- Carries a drone's two battery packs above its electronics, whose warm air has to rise past it.
- Datum: centre of its underside; x right as seen from in front, y to the tail.
- Packs: 77 x 193 x 66 mm and 1.9 kg each, side by side with their length along y. They stand on four rubber pads, 40 x 30 mm, centred at (±45, ±76). Two straps, 20 mm wide, go round both packs at y = ±45; some crews use narrower packs.
- Support: metal decks at z = 0, in bands 85 to 99 mm from both centre lines, except within 22 mm of the middle of each side. M3 threads at (±86.6, ±63.3).
- Two 2 mm cords that stay the lid are knotted under it at (±104, 10).
- Load: 75 N down, the packs at 2 g; about 220 N in a landing at 1 m/s.
- Castings rise above it on the diagonals, from 114 mm out. It passes a 268 mm round hatch, cut flat 126 mm behind the centre.
- One per craft, 100 a year.

The pads are centred only 9 mm inside the supporting decks at front and back, so the packs' 75 N bends the plate by just 37.5 N × 9 mm = 0.34 N·m, and a landing's 220 N by 1 N·m. A flat plate 2 mm thick is therefore enough. I rout it from phenolic laminate, which doesn't conduct under the packs and needs no finish.

The outline is a 250 mm circle, cut back to 112 mm on the diagonals. That leaves 2 mm to the castings and 1 mm to the hatch's flat.

Four slots, 110 x 10 mm, let the warm air up between the packs' supports. The strap slots are 30 x 4 mm and lie at the packs' outer sides, with a second row 15 mm further in for narrower packs. Six more slots near the front and rear take a strap lengthwise. Four 3.4 mm holes beside the packs take the screws, so the tray comes out from above; two more take the cords, whose knots can't pull through.

The part in build123d (millimetres):

```python
"""Tray."""

from build123d import *

STUB_ANGLES = (45, 135, 225, 315)
STAY_X = 104
STAY_TRAY_Y = 10
FOOT_STUD_AT = (91, 11)
TRAY_SCREW_AT = (106, 16.5)
PLATE_T = 2
TRAY_D = 250
TRAY_CORNER = 112
BATTERY_SIZE, STRAP_W, STRAP_T, STRAP_Y = (77, 193, 66), 20, 1.5, 45
BATTERY_PAD = (2, 160, 50)  # foam between the packs
BATTERY_X = (BATTERY_SIZE[0] + BATTERY_PAD[0]) / 2
STRAP_X = BATTERY_X + (BATTERY_SIZE[0] + STRAP_T) / 2
STRAP_STEP = 15  # further slots suit narrower packs
CLEAR = {2: 2.4, 2.5: 2.9, 3: 3.4, 4: 4.3}  # clearance holes for screws


def at_corners(points):
    """Points given with x outward along a diagonal, repeated on all four diagonals."""
    return [p.rotate(Axis.Z, a) for a in STUB_ANGLES for p in points]


FOOT_HOLES, TRAY_TAPS = ([Vector(x, side * y) for side in (-1, 1)] for x, y in (FOOT_STUD_AT, TRAY_SCREW_AT))
TRAY_SCREWS = [p for p in at_corners(TRAY_TAPS) if abs(p.X) > STRAP_X]  # those beside the packs
TRAY_VENTS = ([Vector(26 * (k - 1.5), 0) for k in range(4)], "Y", 110, 10)
CROSS_STRAP_SLOTS = ([Vector(sx * STRAP_X + step, sy * STRAP_Y) for sx in (-1, 1) for sy in (-1, 1) for step in (0, -sx * STRAP_STEP)], "Y", STRAP_W + 10, 4)
LONG_STRAP_SLOTS = ([Vector(0, sy * 87 + step) for sy in (-1, 1) for step in (-STRAP_STEP, 0, STRAP_STEP)], "X", 36, 4)

with BuildPart() as tray:
    with BuildSketch():
        Circle(TRAY_D / 2)
        Rectangle(2 * TRAY_CORNER, 2 * TRAY_CORNER, rotation=STUB_ANGLES[0], mode=Mode.INTERSECT)
        for centres, along, length, width in (TRAY_VENTS, CROSS_STRAP_SLOTS, LONG_STRAP_SLOTS):
            with Locations(*centres):
                SlotOverall(length, width, rotation=90 * (along == "Y"), mode=Mode.SUBTRACT)
    extrude(amount=PLATE_T)
    with Locations(*TRAY_SCREWS, *[(side * STAY_X, STAY_TRAY_Y) for side in (-1, 1)]):
        Hole(CLEAR[3] / 2)

result = tray.part
```
